Please design the holder for an inductive sensor that counts the teeth of a wheel sprocket inside a closed, oiled chain case. The sensor is threaded M8 x 1 over its full 34 mm and comes with two nuts, 13 mm across flats and 4 mm thick. Measure from the wheel axle's centre and from the face of the mounting plate. The tooth tips run at a radius of 27.6 mm, centred 10.65 mm above the plate. The sensor must point at the axle at that height, with an adjustable gap of 1 to 2 mm. Two M4 threads in the plate lie 61 mm from the axle, 10 mm either side of the sensor's line. Chain runs pass 21 mm either side of that line. There is no load but vibration. One per robot, 300 a year.

With no load to carry, a small angle of 1.5 mm 5052-H32 is enough. It is cut by laser and bent once, which needs no tooling of its own at 300 a year.

The foot lies on the plate and has two 4.5 mm holes for the M4 screws. The upright stands 45 mm from the axle and has an 8.2 mm hole, 10.65 mm above the plate. The sensor passes through it and is clamped by a nut on each side, so the gap is set by turning the nuts. With its tip 29 mm from the axle, the gap is 1.4 mm.

The angle is 34 mm wide. That leaves 7 mm beside each screw's centre and 4 mm to the chain on either side. The upright ends 9 mm above the sensor's axis, which leaves 4.9 mm of metal over the hole. The sheet stays bare, since it lives inside the case.

The model, in FreeCAD:

```python
"""Counter bracket.

x runs from the middle of the mounting plate towards the wheel axle, which stands at x = 205.
y is the height from the plate's far face, so that the foot lies on y = 8; z runs across, with the sensor's line at z = 0.
"""

import math

import FreeCAD as App
import Part
from FreeCAD import Vector

CLEAR = {3: 3.4, 4: 4.5, 5: 5.5, 6: 6.6, 8: 9}
PLATE_T = 8
SHEET_T = 1.5
SPROCKET_Z = 16
TOOTH_WIDTH = 5.3
NEAR_CHAIN = SPROCKET_Z + TOOTH_WIDTH / 2
COUNTER_D = 8
COUNTER_BRACKET_X = 160
COUNTER_SCREW = (144, 10)
SIDES = (1, -1)


def bent(line, thickness, radius):
    """The section of a bent sheet: one face follows the line, and the metal lies to its left."""
    (x0, y0), (x1, _), (_, y1) = line
    outer = radius + thickness
    cx, cy = x1 - outer, y0 + outer
    c = math.sqrt(0.5)
    a = Vector(x0, y0, 0)
    b = Vector(cx, y0, 0)
    d = Vector(x1, cy, 0)
    e = Vector(x1, y1, 0)
    f = Vector(x1 - thickness, y1, 0)
    g = Vector(x1 - thickness, cy, 0)
    h = Vector(cx, y0 + thickness, 0)
    i = Vector(x0, y0 + thickness, 0)
    edges = [
        Part.LineSegment(a, b),
        Part.Arc(b, Vector(cx + outer * c, cy - outer * c, 0), d),
        Part.LineSegment(d, e),
        Part.LineSegment(e, f),
        Part.LineSegment(f, g),
        Part.Arc(g, Vector(cx + radius * c, cy - radius * c, 0), h),
        Part.LineSegment(h, i),
        Part.LineSegment(i, a),
    ]
    return Part.Face(Part.Wire([edge.toShape() for edge in edges]))


COUNTER_LINE = [(COUNTER_SCREW[0] - 8, PLATE_T), (COUNTER_BRACKET_X, PLATE_T), (COUNTER_BRACKET_X, NEAR_CHAIN + 9)]

half_width = COUNTER_SCREW[1] + 7
section = bent(COUNTER_LINE, SHEET_T, SHEET_T)
section.translate(Vector(0, 0, -half_width))
bracket = section.extrude(Vector(0, 0, 2 * half_width))

holes = [
    Part.makeCylinder(CLEAR[4] / 2, SHEET_T + 2, Vector(COUNTER_SCREW[0], PLATE_T - 1, side * COUNTER_SCREW[1]), Vector(0, 1, 0))
    for side in SIDES
]
holes.append(
    Part.makeCylinder(COUNTER_D / 2 + 0.1, SHEET_T + 2, Vector(COUNTER_BRACKET_X - SHEET_T - 1, NEAR_CHAIN, 0), Vector(1, 0, 0))
)

result = bracket.cut(holes)
Part.show(result)
```
